At the back of a robot, two charging contacts meet a dock at 29.4 V and 8 A. This part holds and insulates them. Take the point midway between the contacts on the rear cover's inner face as datum.

The contacts are 60 mm apart, with 24 mm heads, 3 mm thick, and 11.8 mm shanks, 25.8 mm long; they are clamped from behind by M6 screws and 18 mm washers. Their faces must stand 10 mm outside the 2.5 mm cover, through an opening of 98 × 34 mm with 7 mm corners. The floor plate lies 25 mm below and offers two M5 × 16 screws from underneath, 90 mm apart and 8.25 mm inward; 11 mm of each reaches in. A panel stands 27.5 mm inward, and the battery opening begins 33 mm above. Docking can push with 211 N. 100 a year.

Insulation, damp and a shape that needs no mould at this volume lead to a plastic, sawn from bar and milled. Acetal would be the plain choice, but it burns on once lit (UL 94 HB), and a dirty contact or a loose terminal can overheat at 8 A without drawing more current. So the block is made of polyetherimide (PEI), which is rated V-0 and stays hard to about 200 °C. Rigid PVC is V-0 too, but softens at about 80 °C, and a hot contact would work loose in it.

A body of 110 × 46 × 16.5 mm stands on the floor plate behind the cover. A 96 × 32 mm pad on it passes the opening with 1 mm to spare all round. The pad is 9.5 mm high, so with the 3 mm heads the contacts end 10 mm outside. It reaches 4 mm beyond the heads above and below, and 36 mm of plastic separates the two.

The shanks go through 12 mm bores, and the screws clamp them from behind. Body and pad are 26 mm thick together, so the washers squeeze the plastic by 0.2 mm and then seat on the shanks. With washers, terminals and screw heads it stays clear of the panel.

A 211 N push, 25 mm up, tries to tip the block inward. About its inner lower edge each M5 screw pulls 211 × 25 ÷ 8.25 ÷ 2 = 320 N, which 11 mm of thread in PEI holds.

The part in CadQuery (millimetres):

```python
"""Dock block, milled from PEI bar (UL 94 V-0). z points out of the rear cover, whose inner face is z = 0; y points up, and the contacts lie at y = 0.

UP and FRONT are the robot's names for +z and -y: on this part they point out of the cover and down.
"""

import cadquery as cq

SIDES = (-1, 1)
FRONT = (0, -1, 0)
PITCH = {3: 0.5, 4: 0.7, 5: 0.8, 6: 1, 10: 1.5}
PLATE = 5
Z_UNDER = 67  # the floor plate's underside; this, Z_FLOOR and Z_DOCK are heights above the ground
Z_FLOOR = Z_UNDER + PLATE
DOCK_X, Z_DOCK, DOCK_BLOCK, DOCK_PAD, DOCK_SCREW_X = 30, 97, (110, 46, 16.5), (96, 32, 9.5), 45
CONTACT_D = 12
DOCK_THREAD = 12
DOCK_R = 6


def tap(body, plane, spots, d, depth):
    """Blind threads, with the core hole three pitches deeper."""
    places = cq.Workplane(plane).pushPoints(spots)
    thread = places.circle(d / 2).extrude(-depth)
    core = places.circle((d - PITCH[d]) / 2).extrude(-(depth + 3 * PITCH[d]))
    return body.cut(thread).cut(core)


(width, height, thick), (pad_w, pad_h, pad_t), foot = DOCK_BLOCK, DOCK_PAD, Z_FLOOR - Z_DOCK
pad = cq.Workplane("XY").rect(pad_w, pad_h).extrude(pad_t).edges("|Z").fillet(DOCK_R)
part = (
    cq.Workplane("XY")
    .center(0, foot + height / 2)
    .rect(width, height)
    .extrude(-thick)
    .union(pad)
    .faces(">Z")
    .workplane(origin=(0, 0, 0))
    .pushPoints([(s * DOCK_X, 0) for s in SIDES])
    .hole(CONTACT_D)
)
underside = cq.Plane(origin=(0, foot, -thick / 2), xDir=(1, 0, 0), normal=FRONT)
part = tap(part, underside, [(s * DOCK_SCREW_X, 0) for s in SIDES], 5, DOCK_THREAD)

result = part
```
